- Stops a hub motor's fixed axle from turning in the aluminium upright that holds it.
- Datum: the axle's centre, on the upright's inboard face.
- Axle: 16 mm, with two flats 13 mm apart, upright and facing fore and aft. It stands 27 mm out of the face.
- A lock nut, 24 mm across flats and 19.6 mm high, goes on last. It clamps this part with 17 kN and needs its full thread.
- The upright has M5 threads 18.5 mm above and below the datum.
- Suspension prongs stand 36.6 mm apart on either side.
- Torque: 24 N m, in both directions.
- Wet sand.
- 400 a year.

The flats are the hard spot. Each is only 9.3 mm long across the axle, so 24 N m presses on their corners with at least 24 / 0.0093 = 2.6 kN. Aluminium would dent and let the axle rock, so the plate is S355, laser-cut and zinc plated.

It is 5 mm thick. The axle's 27 mm then still holds the nut with 2.4 mm to spare. Under the nut the plate carries 17,000 / 263 = 65 MPa.

The opening is 16.3 mm across with flats 13.3 mm apart, which gives 0.3 mm of play to slip it on. Two 5.5 mm holes, 37 mm apart, take the screws; each sees 24 / 0.037 = 650 N sideways.

The outline is 49 × 26 mm with 10 mm corners. It leaves more than 6 mm of steel beside the flats and passes between the prongs.

The model, in build123d:

```python
"""Torque plate, drawn lying flat: x runs up the upright, z inboard from its face."""

from build123d import *

AXLE_D = 16
AXLE_FLATS = 13
TORQUE_T, TORQUE_W, TORQUE_SCREW_Z, FLAT_PLAY = 5, 26, 18.5, 0.3
CLEAR = {3: 3.4, 4: 4.5, 5: 5.5, 6: 6.6}

with BuildPart() as plate:  # takes the motor's reaction from the axle's flats
    with BuildSketch():
        RectangleRounded(2 * (TORQUE_SCREW_Z + 6), TORQUE_W, 10)
        with GridLocations(2 * TORQUE_SCREW_Z, 0, 2, 1):
            Circle(CLEAR[5] / 2, mode=Mode.SUBTRACT)
        with BuildSketch(mode=Mode.SUBTRACT):
            Circle((AXLE_D + FLAT_PLAY) / 2)
            Rectangle(2 * AXLE_D, AXLE_FLATS + FLAT_PLAY, mode=Mode.INTERSECT)
    extrude(amount=TORQUE_T)

result = plate.part
```
